Datum: x = 0 at the outer face of an oven's right cavity wall, positive outwards; y = 0 lies 1 mm in front of the wall's front edge, positive backwards; z = 0 at the worktop.

- Job: close the front beside the oven's mouth, hold the inner edge of the control fascia and give the shut door something to bear on.
- Wall: two 3 mm screws pass through it at y 22, z 30 and 259, into the floor and roof.
- Fascia: two bosses end at y 0, at x 21, z 48 and 256. Their 3.5 mm screws come from behind and also clamp a bracket there.
- Door: its flat inner face stands at y -2 when shut and reaches x 10. From x 1.5 inwards it is grooved.
- Sill: a cross-member passes outside the wall in front of y 3.5, up to z 37. Only its foot flange runs further back, to y 15.3, under this part and up to z 21.7.
- Load: about 6 N steady from the door, plus slamming.
- Temperature: near 200 °C at the wall.
- 100,000 a year.

This is an angle: one leg on the cavity wall, one flange across the front. It is 0.5 mm galvanised steel from a progressive die, because the loads are small and the bracket clamped behind the flange stiffens it.

The flange is 27 mm wide, which puts 6 mm of sheet beyond the fascia screws at x 21. It runs from z 37.5 to 266. The leg reaches back to y 29, 7 mm past the wall screws. Below z 37.5 it starts only at y 3.5, so the sill can pass in front and bear on that edge.

A bead 130 mm long stands 2 mm forward at x 8 and meets the door on its flat margin. The door therefore touches a narrow, smooth line instead of the whole sheet.

Holes are 3.4 mm for the 3 mm screws and 4 mm for the 3.5 mm ones. The leg continues below the flange, and there the piece hangs on the strip while the flange is bent.

CAD program (CadQuery, mm):

```python
"""Right jamb."""

from math import radians, sin
import cadquery as cq

WIDTH = 450
FOOT_H = 20
TRIM_W = 23
FASCIA_W = 75
RECESS = (WIDTH - TRIM_W - FASCIA_W) / 2  # half the room for the door
RIGHT = RECESS + FASCIA_W
FASCIA_X = RIGHT - FASCIA_W / 2
T = 0.5
CLEAR = 4
SMALL_CLEAR = 3.4
HALF, FLOOR_Z = 163, 37
ROOF_Z = 252
BASE_Z, WALL_TOP = FOOT_H + T, ROOF_Z + 14
JAMB_BEAD = 2
SILL_Y = 3.5
SIDE_SCREW_Y, FLOOR_SCREW_Z, ROOF_SCREW_Z = 22, FLOOR_Z - 7, ROOF_Z + 7
BOSS_Z = (48, 256)
FASCIA_SCREW_X = -29


def mound(y, length, width, h, taper=45):
    """A tapered pad that rises towards -y, by the sizes of its foot."""
    plane = cq.Plane(origin=(8, y, 157), xDir=(0, 0, 1), normal=(0, -1, 0))
    return cq.Workplane(plane).slot2D(length, width).extrude(h, taper=taper)


boss_x = FASCIA_X + FASCIA_SCREW_X - HALF - T
t = T
r = 2 * t  # outer radius of the bend

# The wall's beaded front flange is a piece of its own
low = FLOOR_Z + T
back = r + SIDE_SCREW_Y + 6
leg = (
    cq.Workplane("YZ")
    .polyline([
        (SILL_Y, BASE_Z + 2),
        (back, BASE_Z + 2),
        (back, WALL_TOP),
        (r, WALL_TOP),
        (r, low),
        (SILL_Y, low),  # the sill bears here
    ])
    .close()
    .extrude(t)
    .edges("|X and >Y")
    .fillet(1.5)
)

# The square bend with the front flange
height = abs(boss_x) + 6
outer_mid = r - r * sin(radians(45))
inner_mid = r - (r - t) * sin(radians(45))
flange = (
    cq.Workplane("XY", origin=(0, 0, low))
    .moveTo(0, r)
    .threePointArc((outer_mid, outer_mid), (r, 0))
    .lineTo(height, 0)
    .lineTo(height, t)
    .lineTo(r, t)
    .threePointArc((inner_mid, inner_mid), (t, r))
    .close()
    .extrude(WALL_TOP - low)
    .edges("|Y and >X")
    .fillet(2)
)

sheet = leg.union(flange)

# the shut door bears on it
sheet = sheet.union(mound(0, 130, 6, JAMB_BEAD)).cut(mound(t, 130, 6, JAMB_BEAD))

boss_holes = (
    cq.Workplane("XZ")
    .pushPoints([(boss_x, z) for z in BOSS_Z])
    .circle(CLEAR / 2)
    .extrude(3, both=True)
)
side_holes = (
    cq.Workplane("YZ")
    .pushPoints([(SIDE_SCREW_Y, z) for z in (FLOOR_SCREW_Z, ROOF_SCREW_Z)])
    .circle(SMALL_CLEAR / 2)
    .extrude(3, both=True)
)

result = sheet.cut(boss_holes).cut(side_holes)
```
